- A stone saw's blade motor hangs from this piece, in a cradle that tilts by up to 45 degrees.
- Datum: the middle of the level tilt axis.
- Motor: it is 170 wide, and its flat top, 154 wide between chamfers, is 20 above the axis. It has four M10 threads, 22 deep, at ±60 along the axis and ±110 across it.
- The cradle's two side plates, 15 thick, have their inner faces at ±90 along the axis; they are welded on.
- Room: from 215 ahead of the axis to 158 behind it, where the motor's terminal box stands up; a water hose passes 57 above the axis, and the motor's cable, 16 thick, passes 42 above it on its way into the box.
- Load: motor, blade and guard weigh 80 kg. The blade's rim, 255 below the motor's top, takes 500 N in any level direction.
- Constant vibration and spray. 120 a year.

The motor brings its own flat seat and threads, so a plain plate is enough: S235, 180 x 300, cut to fit between the side plates and welded along them. The welds draw it out of flat, so the motor's seat is milled afterwards: the blank is 22 thick, from 25 plate, and 2 mm comes off its underside to leave the 20 drawn.

Length comes from the bolts. At ±110 they need some edge around them, and 300 gives 40 mm. The plate then ends 150 behind the axis, 8 mm short of the terminal box.

A sideways force of 500 N at 255 mm makes 127 N m. Over bolts 120 apart that is 530 N each, and the weight adds 200 N. The bolts sit only 30 mm from the side plates, so a 20 mm plate sees about 6 MPa. It could be thinner for strength. I keep 20 because any give here tilts the blade, and the hose still clears it by 17 mm. The motor's cable has only 2 mm over the rear edge and can chafe there as the saw shakes, so it needs a protective sleeve where it crosses.

The four holes are 11 mm. M10 x 35 screws pass the plate and reach 15 mm into the motor.

CAD program (FreeCAD, mm):

```python
"""Cradle top. The blade motor hangs from it. Origin in the middle of its underside, 20 above the tilt axis; x runs along that axis"""

import FreeCAD as App
import Part
from FreeCAD import Vector

CLEAR = {3: 3.4, 4: 4.5, 5: 5.5, 6: 6.6, 8: 9, 10: 11, 12: 13.5}
PLATE = 20

CRADLE_X = 90
CRADLE_HALF = 150
CRADLE_BOLTS = [Vector(x, y, 0) for x in (-60, 60) for y in (-110, 110)]

top = Part.makeBox(2 * CRADLE_X, 2 * CRADLE_HALF, PLATE, Vector(-CRADLE_X, -CRADLE_HALF, 0))
holes = [Part.makeCylinder(CLEAR[10] / 2, PLATE, p) for p in CRADLE_BOLTS]
top = top.cut(holes)

result = top
Part.show(result)
```
